- Holds one of the two bearings of a worm shaft in an excavator's wrist, and takes the worm's thrust.
- Datum: the worm's axis and the gear case's outer face, z outward.
- Case wall: 20 mm thick, with a 96 mm hole and four M10 threads on a 120 mm circle.
- Bearing: tapered roller, 30 x 72 x 20.75 mm. Its inner end is level with the case's inner face.
- Outside sits a motor or a cover: 140 mm across, 10 mm thick, on the same four M10 x 40 screws. On the motor's side the worm's 30 mm end passes through; on the cover's side, grease must.
- Thrust: up to 46 kN outward.
- Packed with grease; dust and water outside.
- 40 a year, two per machine.

Bore, spigot and thrust shoulder must share one axis, so this is a turned piece, from S355 bar.

The spigot is 95.94 mm across, 0.06 under the case's hole, and as long as the wall is thick. The bearing's cup sits inside it, with 12 mm of steel round it. The bearing is 0.75 mm wider than the wall: its seat runs 0.25 mm into the flange, and shims under the flange give the other 0.5 mm.

The seat is 20.25 mm deep from the spigot's end, 0.5 mm less than the bearing is wide. With a seat of the full 20.75 mm, nothing would set the play of the two tapered bearings: the tolerances of case, worm and bearings would decide whether they bind or run loose. The shims, about 0.5 mm on each side of the case, fill the gap and are chosen so that the cold worm has about 0.1 mm of end play. In use it gets warmer than the case, and 20 K lengthen the 300 mm between its bearings by 0.07 mm, which would make them bind if they had no play.

The shoulder behind the cup opens at 58 mm, which lets the shaft and the grease pass. It bears 46,000 / 1430 mm² = 32 MPa. From there the thrust goes through the flange to the four screws, 11.5 kN each.

The flange is 140 mm across to match the motor and 15 mm thick. With the motor's 10 mm and the shims, that leaves the M10 x 40 screws about 14.5 mm of thread in the wall, and they don't reach through.

The model, in OpenSCAD:

```openscad
// Worm bearing.
// Its spigot, below z = 0, sits in the gear case's side, and holds the cup of a tapered roller bearing.

$fn = 180;
eps = 0.01;

LUG = 20;
CLEAR_10 = 11;  // ISO 273, medium

WORM_SEAT = 96;
WORM_FLANGE = 140;
WORM_FLANGE_T = 15;
WORM_BOLTS = 4;
WORM_BOLT_CIRCLE = 120;
TAPER_BEARING = [30, 72, 20.75];  // 31306: bore, outside and width
CUP_SHOULDER = 58;
WORM_SPIGOT = WORM_SEAT - 0.06;
WORM_SHIMS = 0.5;  // under the flange, about; chosen at assembly to set the bearings' play
WORM_HOUSING_FLOOR = TAPER_BEARING[2] - LUG - WORM_SHIMS;

module circle_of(count, diameter, start = 0) {
    for (k = [0 : count - 1])
        rotate([0, 0, start + 360 * k / count])
            translate([diameter / 2, 0, 0])
                children();
}

module worm_bearing() {
    cup = TAPER_BEARING[1] / 2;
    spigot = WORM_SPIGOT / 2;

    difference() {
        rotate_extrude()
            polygon([
                [cup + 1, -LUG],
                [spigot - 1, -LUG],
                [spigot, 1 - LUG],
                [spigot, 0],
                [WORM_FLANGE / 2, 0],
                [WORM_FLANGE / 2, WORM_FLANGE_T],
                [CUP_SHOULDER / 2, WORM_FLANGE_T],
                [CUP_SHOULDER / 2, WORM_HOUSING_FLOOR],
                [cup, WORM_HOUSING_FLOOR],
                [cup, 1 - LUG]
            ]);

        circle_of(WORM_BOLTS, WORM_BOLT_CIRCLE, 45)
            translate([0, 0, -eps])
                cylinder(d = CLEAR_10, h = WORM_FLANGE_T + 2 * eps);
    }
}

worm_bearing();
```
